- Closes the drive end of a 5.5 kW fan motor, carries its front bearing and centres the motor on its mount. 320 a year.
- Datum: the mount's face; depths run into the motor.
- Mount: a 6 mm plate with a 100.4 mm hole.
- Housing: a 156 mm aluminium tube that begins at 12 mm, its mouth bored 130 mm. Four M6 screws on a 143 mm circle pass mount and shield into it.
- Bearing 6205, 52 mm across, from 18 to 33 mm deep. It must slide endwise, pushed by a wave spring 3 mm high on its drive side.
- A 25 × 47 × 7 mm lip seal keeps out spray.
- The windings begin at 48 mm.
- 3600 rpm; 300 N across the shaft, 250 N from the spring.

What matters here is that the bearing runs true to the housing, since the rotor turns close inside the stator. So the bearing's seat and the spigot for the housing lie on the same side and are turned in one chucking. The loads are small. Aluminium 6061 is light, carries heat to the mount and grows with the housing.

The flange is 156 mm across and 12 mm thick. Behind it the spigot, 129.94 mm, enters the housing by 5 mm. The boss is 70 mm across, which leaves 9 mm of wall round the bearing, and it ends 15 mm short of the windings.

The seat is 52.01 mm, a sliding fit, and 18 mm deep: 15 for the bearing and 3 for the spring. On the other side a 100 mm pilot, 8 mm long, centres the motor in the mount's hole and holds the seal in its mouth. Anodising protects it from spray. The bearing's seat is masked for it: a layer of 20 µm would narrow the seat by 0.01 to 0.02 mm, which uses up its play, and the bearing could stick.

The part in CadQuery (millimetres):

```python
"""Front shield."""

import cadquery as cq

CLEAR = {3: 3.4, 6: 6.6, 8: 9, 10: 11, 12: 13.5, 16: 17.5, 20: 22}  # ISO 273, medium
LEAD = 1  # lead-in chamfer
MOTOR_D = 156
MOTOR_PCD = 143
SHIELD_T, SHIELD_SPIGOT, SHIELD_BOSS_D, SHIELD_BOSS_L, PILOT_D, PILOT_L = 12, 5, 70, 21, 100, 8
STATOR_D = 130
BEARING_D = 52
BEARING_W = 15
SEAL_D, SEAL_W = 47, 7
FRONT_BEARING_Z = -SHIELD_T - SHIELD_BOSS_L
WAVE_H = 3  # the front bearing slides in its seat against a wave spring; the rear one takes that and the fan's thrust


def disc(d, z, length):
    """A round piece about z that starts at z."""
    return cq.Workplane("XY", origin=(0, 0, z)).circle(d / 2).extrude(length)


def shield(seat_d, seat):
    """An end shield: boss with the bearing seat, spigot and flange, whose outer face is z = 0."""
    flange = disc(MOTOR_D, -SHIELD_T, SHIELD_T).faces(">Z").edges().chamfer(LEAD / 2)
    spigot = disc(STATOR_D - 0.06, -SHIELD_T - SHIELD_SPIGOT, SHIELD_SPIGOT).faces("<Z").edges().chamfer(LEAD / 2)
    boss = disc(SHIELD_BOSS_D, FRONT_BEARING_Z, SHIELD_BOSS_L)
    screws = (
        cq.Workplane("XY")
        .polarArray(MOTOR_PCD / 2, 45, 360, 4)
        .circle(CLEAR[6] / 2)
        .extrude(-SHIELD_T)
    )
    return (
        flange.union(spigot)
        .union(boss)
        .cut(disc(seat_d, FRONT_BEARING_Z, seat))
        .faces("<Z").edges(cq.selectors.RadiusNthSelector(0)).chamfer(LEAD / 2)
        .cut(screws)
    )


def make_front_shield():
    pilot = disc(PILOT_D, 0, PILOT_L).faces(">Z").edges().chamfer(LEAD / 2)
    return (
        shield(BEARING_D + 0.01, BEARING_W + WAVE_H)  # H6
        .union(pilot)
        .cut(disc(BEARING_D - 8, FRONT_BEARING_Z, PILOT_L - FRONT_BEARING_Z))
        .cut(disc(SEAL_D, PILOT_L - SEAL_W, SEAL_W))
        .faces(">Z").edges(cq.selectors.RadiusNthSelector(0)).chamfer(LEAD / 2)
    )


result = make_front_shield()
```
